Plugs and cables at the top of a lowered sea camera need protection from knocks, and crews will lift the instrument by this piece: 330 N upward, at worst with one hand midway between two supports.

It lies on three posts, 7.9 mm across, with M5 threads in their tops, on a radius of 52.6 mm from the housing's axis at 0°, 120° and 240°. Cable plugs with sleeves of 21 mm are pushed in through it from above, centred up to 32.7 mm from the axis. One 10 mm cable comes down outside it, centred 65.9 mm from the axis. The piece lives in sea water and on open decks. We make five a year.

The sleeves reach 43.2 mm from the axis, and the cable begins at 60.9. A flat ring with a 92 mm bore and 118 mm outside fits between, with 2.8 mm to the sleeves and 1.9 mm to the cable.

Titanium grade 2 doesn't rust in sea water and needs no coating that hands would wear off. The plate is 4.76 mm thick. A pull midway between two posts bends a span of 91 mm: 330 × 91 / 4 = 7.5 N m at most. Even if all of it fell on the weakest section, the 7.5 mm left beside a 5.5 mm screw hole, that would be 265 MPa, against a yield of 275. The full width between the posts sees about 153.

The outline is laser-cut with its three holes in one go, and needs no tool. Tumbling takes the sharp edges off for bare hands.

The part in OpenSCAD (millimetres):

```openscad
// Guard ring.

$fn = 192;

CLEAR_M5 = 5.5;
POSTS = 3;
POST_R = 52.6;
GUARD_D = 118;
GUARD_BORE = 92;
GUARD_T = 4.76;

module ring_outline(outer, inner) {
    difference() {
        circle(d = outer);
        circle(d = inner);
    }
}

module guard_ring_outline() {
    difference() {
        ring_outline(GUARD_D, GUARD_BORE);
        for (k = [0 : POSTS - 1])
            rotate(k * 360 / POSTS)
                translate([POST_R, 0])
                    circle(d = CLEAR_M5);
    }
}

linear_extrude(height = GUARD_T)
    guard_ring_outline();
```
